Under the tilting cradle of a welding positioner there is an open well, and this part is its floor: it catches spatter and dropped parts, and must bear a fitter's foot, 1,000 N. It lies between two upright side plates, 386 mm apart inside, whose edges it follows; measured from the tilt axis, those edges run level 333 mm down for 100 mm each side of the middle, then curve up at R 200. At each end a level sill begins 297 mm from the middle and 192 mm down. The yearly need is 200.

A trough that follows the side plates can be welded to them along both edges, and then also ties them together. I make it from one piece of S235, so that no seam lies across the floor.

The blank is a plain rectangle, 720 × 386 mm, laser-cut and rolled at both ends to R 200 through 72°. The middle 200 mm stays flat. A straight lip of 6 mm ends each curve about 1.6 mm clear of the sill, so that nothing has to be forced in. Fine spatter would fall through that slit, so a weld bead must close it along both sills before painting.

The foot's load decides the thickness. With both edges welded, 1,000 N × 386 / 8 on a strip 200 mm wide and 4 mm thick (533 mm³) gives 91 MPa, well below the steel's 235. The sheet has no holes, so once both slits are welded shut nothing falls through to the floor. It is painted with the frame.

The part in CadQuery (millimetres):

```python
"""Positioner liner, from the underside of its flat middle, which lies 337 below the tilt axis."""

import math
import cadquery as cq

FRAME_DEEP = 205
SIDE_T = 12
LINER_T = 4
FRAME_IN = FRAME_DEEP - SIDE_T
WELL_HALF = 300
WELL_R = 200
LINER_TURN = 72
LINER_FLAT, LINER_LIP = WELL_HALF - WELL_R, 6


def on_bend(radius, angle, lip=0):
    """A point (x, z) of the right-hand bend, at an angle from its start, or on the straight lip beyond it."""
    a = math.radians(angle)
    return (LINER_FLAT + radius * math.sin(a) + lip * math.cos(a),
            WELL_R + LINER_T - radius * math.cos(a) + lip * math.sin(a))


OUTER_R = WELL_R + LINER_T

half = (
    cq.Workplane("XZ")
    .moveTo(0, 0)
    .lineTo(LINER_FLAT, 0)
    .threePointArc(on_bend(OUTER_R, LINER_TURN / 2), on_bend(OUTER_R, LINER_TURN))
    .lineTo(*on_bend(OUTER_R, LINER_TURN, LINER_LIP))
    .lineTo(*on_bend(WELL_R, LINER_TURN, LINER_LIP))
    .lineTo(*on_bend(WELL_R, LINER_TURN))
    .threePointArc(on_bend(WELL_R, LINER_TURN / 2), (LINER_FLAT, LINER_T))
    .lineTo(0, LINER_T)
    .close()
    .extrude(FRAME_IN, both=True)
)

result = half.mirror("YZ", union=True)
```
